Between a desk's front rail and the writing board 107 mm above it, this piece parts a long drawer from a pull-out bar that supports the lid. The bar is 24 mm thick and needs 0.5 mm on each side; it runs against the front post, whose face is 52.5 mm from the drawer's side, and the drawer needs 1.5 mm. A dowel in the bar, 80 mm above the rail, must be stopped 66 mm behind the front. One of the lid's hinge screws goes 16 mm down into the 22 mm writing board, 11 mm behind the front and 6 mm to the drawer's side of the middle of the space that is left. An elbow on the board can press with 250 N. The front is on show, and 80 are needed a year.

The gaps leave 52.5 - 25 - 1.5 = 26 mm, and I use all of it. I make the upright 66 mm deep, so that its own rear face is the stop for the bar's dowel. It is cherry, because the front shows, with the grain standing: its 107 mm length then hardly changes, and the bar keeps its room. The 250 N is only 250/(26 x 66) = 0.15 MPa.

Each end has a glued tenon, 10 x 32 mm and 12 long, routed with the piece standing in the vise; the corners have a 4 mm radius to match routed mortises. The tenons begin 26 mm behind the front. Close to the front, the upper one would meet the hinge screw, whose tip is 6 mm from the board's underside.

CAD program (CadQuery, mm):

```python
"""Upright."""

import cadquery as cq

CORNER = 4  # radius that the router leaves in mortises; the tenons' long edges are rounded to suit
POST, BOARD = 66, 22
RAIL_Z = 23
WRITE_Z = 174
RUN_Z, UNDER_Z = RAIL_Z + BOARD, WRITE_Z - BOARD
UPRIGHT = 26
STUB_X, STUB_Y, STUB_L = (-5, 5), (26, 58), 12  # the uprights' tenons

height = UNDER_Z - RUN_Z

stubs = (
    cq.Workplane("XY", origin=(STUB_X[0], STUB_Y[0], -STUB_L))
    .box(STUB_X[1] - STUB_X[0], STUB_Y[1] - STUB_Y[0], height + 2 * STUB_L, centered=False)
    .edges("|Z")
    .fillet(CORNER)
)

upright = (
    cq.Workplane("XY")
    .box(UPRIGHT, POST, height, centered=(True, False, False))
    .union(stubs)
)

result = upright
```
